A robot's forearm hangs on the lid of its gear room, and that lid is yours. Datum: the forearm's axis and the joint face of the aluminium housing behind it.

The housing's face is about 460 mm wide and 470 mm high, its top edge 200 mm above the axis. It has thirteen M10 threads round the rim, four of them 92 to 180 mm above the axis and the lowest 261 mm below, and two 8 mm dowels. The forearm bolts on 102 mm ahead, with a 180 mm spigot and twelve M12 screws on 224 mm.

Between them a hollow gear shaft, 80 mm across, passes through; hold its 100 × 10 mm bearing and a 95 × 8 mm seal. The room is full of grease, and one of its two M6 grease nipples goes in your lid. The forearm pulls down with 2.9 kN m at your joint, or 6 kN m when it brakes. Weight here costs payload. 400 a year.

The forearm tries to peel this lid off at the top. Braking gives 6 kN m over the 0.44 m from the lowest to the highest screws, about 14 kN, and the upper four share it. That is easy for M10 screws in aluminium, but a flat lid would flex between forearm and rim.

So an 18 mm plate carries a round nose, 252 mm across, for the forearm, and a hump 38 mm high that joins the nose to the upper rim. The hump hands the pull on to the top screws. It is hollow behind, to save weight and keep the casting even, and a 12 mm cove softens its foot on the +y side. On the -y side a screw's seat lies 4 mm from the foot, too near for 12 mm, and a sharp corner there would invite a crack. So that side has a 3 mm cove, which ends at least 1 mm short of the seat and runs out at the upper rim. The corner where the hump runs into the nose is drawn sharp; it needs a 3 mm radius before the pattern is made.

A356, sand cast and heat treated, gives this shape in one piece. Bearing seat, seal bore and spigot bore are machined about one axis. A round hole and a slot fit the two dowels, so the shaft lines up again after the lid has been off. The screw heads sit on machined seats with washers.

The part in CadQuery (millimetres):

```python
"""Gear cover. The x axis is the forearm's axis and z is up; the joint face lies at x = -233, and the forearm is toward -x."""

import math
import cadquery as cq


def polar(r, angle):
    return r * math.cos(math.radians(angle)), r * math.sin(math.radians(angle))


def evenly(count):
    return [180 / count + 360 * k / count for k in range(count)]


def circle(d, angles):
    return [polar(d / 2, angle) for angle in angles]


def rectangle(u0, u1, v0, v1, r=0):
    return [(u0, v0, r), (u1, v0, r), (u1, v1, r), (u0, v1, r)]


PITCH = {10: 1.5, 12: 1.75}  # ISO 261, coarse
CLEAR = {10: 11, 12: 13.5}  # ISO 273, medium
LEAD_IN = 0.5
SPOT_FACE = 2
DOWEL = (8, 20)
DOWEL_TRAVEL, DOWEL_HEADROOM = 1, 0.5  # in its slot a dowel has this much room each way, and over its end
DISC_FAR = 205
GEAR_JOINT = -233
GEAR_COVER_T = 18
NOSE_FRONT = -335
NOSE_D = 252
NOSE_BORE = 180
GEAR_CASE = [(DISC_FAR, 200, 22), (-95, 200, 50), (-165, 112, 30), (-165, -45, 30), (-254, -116, 35), (-254, -270, 24), (188, -270, 24), (188, -190, 60), (DISC_FAR, -130, 60)]
GEAR_COVER_HOLES = [(186, 180), (186, 60), (186, -60), (180, -160), (173, -255), (22, -261), (-112, -261), (-240, -256), (-207, -90), (-150, -14), (-140, 92), (-112, 150), (146, 180)]
COVER_SCREW_SEAT = GEAR_COVER_T - SPOT_FACE
HUMP_Y, HUMP_Z, HUMP_R, HUMP_COVE, NEAR_COVE = (-96, 112), (0, 198), 46, 12, 3  # the hump hands the forearm's pull to the cover's top screws
GEAR_COVER_DOWELS = [(186, 0), (-245.5, -190)]
COVER_GREASE = [(130, -215)]
FOREARM_SPIGOT = 16
NOSE_HOLES = circle(224, evenly(12))
SEALS = {"Roll wheel": (80, 95, 8)}
BEARINGS = {"6816": (80, 100, 10, 150)}


def across(level):
    return cq.Workplane("YZ", origin=(level, 0, 0))


def figure(corners):
    sketch = cq.Sketch().polygon([corner[:2] for corner in corners + corners[:1]])
    for u, v, *radius in corners:
        if any(radius):
            sketch = sketch.reset().vertices(cq.selectors.NearestToPointSelector((u, v, 0))).fillet(radius[0])
    return sketch.reset()


def prism(a, b, corners, draft=0, edge=0):
    """A figure extruded from level a down to level b, narrowing by its draft, with its edges at b rounded."""
    solid = across(a).placeSketch(figure(corners)).extrude(b - a, taper=draft)
    if edge:
        solid = solid.faces("<X").edges().fillet(edge)
    return solid


def coved(a, b, corners, radius, **shape):
    """A prism of that shape from level a to level b, with a cove round its foot."""
    ground = across(a).rect(2000, 2000).extrude(a - b)
    foot = cq.selectors.BoxSelector((a - 0.1, -500, -500), (a + 0.1, 500, 500))
    return ground.union(prism(a, b, corners, **shape)).edges(foot).fillet(radius).cut(ground)


def turned(profile):
    """A profile of (radius, level) revolved about the x axis."""
    y, z = polar(1, 93)
    plane = cq.Plane(origin=(0, 0, 0), xDir=(0, y, z), normal=(0, z, -y))
    return cq.Workplane(plane).placeSketch(figure(profile)).revolve(360, (0, 0, 0), (0, 1, 0))


def bore(a, b, d, lead_in=0):
    """A round seat from its mouth at a to its floor at b."""
    mouth = [(d / 2 + lead_in, a), (d / 2, a + math.copysign(lead_in, b - a))] if lead_in else [(d / 2, a)]
    return turned([(0, a), *mouth, (d / 2, b), (0, b)])


def drill(a, depth, d, points):
    return across(a).pushPoints(points).circle(d / 2).extrude(depth)


def gear_cover_casting():
    front = GEAR_JOINT - GEAR_COVER_T
    hump = rectangle(*HUMP_Y, *HUMP_Z, HUMP_R)
    cover = coved(front, front - 38, hump, HUMP_COVE, draft=2, edge=36)
    cover = cover.intersect(prism(front, NOSE_FRONT, rectangle(HUMP_Y[0], DISC_FAR, *HUMP_Z, HUMP_R), draft=2))  # the cove keeps clear of the rim and the near screws
    near_foot = coved(front + 0.1, front - 4, hump, NEAR_COVE, draft=3)  # a small cove for the -y side, sunk a little into plate and hump
    near_side = cq.Workplane(origin=(front - 10, HUMP_Y[0] - 10, 60)).box(20, 70, HUMP_Z[1] - 61, centered=False)
    cover = cover.union(near_foot.intersect(near_side))  # it runs from within the nose to the upper rim
    cover = cover.union(prism(GEAR_JOINT, front, GEAR_CASE, draft=1.5, edge=1))
    cover = cover.union(turned([(0, front + 2), (NOSE_D / 2 + 12, front + 2), (NOSE_D / 2 + 12, front), (NOSE_D / 2 + 2, front, 8), (NOSE_D / 2, NOSE_FRONT), (0, NOSE_FRONT)]))
    cover = cover.cut(prism(GEAR_JOINT + 5, front - 20, rectangle(-72, 88, 102, 178, 26), draft=2, edge=18))
    return cover.cut(turned([(0, NOSE_FRONT - 5), (NOSE_BORE / 2 - 2, NOSE_FRONT - 5), (NOSE_BORE / 2 - 4, front - 2, 12), (45, front - 2), (44, GEAR_JOINT + 5), (0, GEAR_JOINT + 5)]))


cover = (
    gear_cover_casting()
    .cut(bore(GEAR_JOINT, GEAR_JOINT - BEARINGS["6816"][2], BEARINGS["6816"][1], lead_in=LEAD_IN))
    .cut(bore(GEAR_JOINT, NOSE_FRONT, SEALS["Roll wheel"][1]))
    .cut(bore(NOSE_FRONT, NOSE_FRONT + FOREARM_SPIGOT + 1, NOSE_BORE, lead_in=LEAD_IN))
)

# cover screws, with their spot faces
cover = cover.cut(drill(GEAR_JOINT, -COVER_SCREW_SEAT, CLEAR[10], GEAR_COVER_HOLES))
cover = cover.cut(drill(GEAR_JOINT - COVER_SCREW_SEAT, -SPOT_FACE, 24, GEAR_COVER_HOLES))

# one dowel hole, and a slot that points at it and takes up the scatter of their distance
(u0, v0), (u1, v1) = GEAR_COVER_DOWELS
angle = math.degrees(math.atan2(v1 - v0, u1 - u0))
cover = cover.cut(drill(GEAR_JOINT, -GEAR_COVER_T, DOWEL[0], [(u0, v0)]))
cover = cover.cut(
    across(GEAR_JOINT)
    .pushPoints([(u1, v1)])
    .slot2D(2 * DOWEL_TRAVEL + DOWEL[0], DOWEL[0], angle)
    .extrude(-(DOWEL[1] / 2 + DOWEL_HEADROOM))
)

# tapped holes in the nose, each with the drill that goes ahead of the tap
cover = cover.cut(drill(NOSE_FRONT, 26, 12, NOSE_HOLES))
cover = cover.cut(drill(NOSE_FRONT, 26 + 2.5 * PITCH[12], 12 - PITCH[12], NOSE_HOLES))

cover = cover.cut(drill(GEAR_JOINT, -GEAR_COVER_T, 6, COVER_GREASE))

result = cover
```
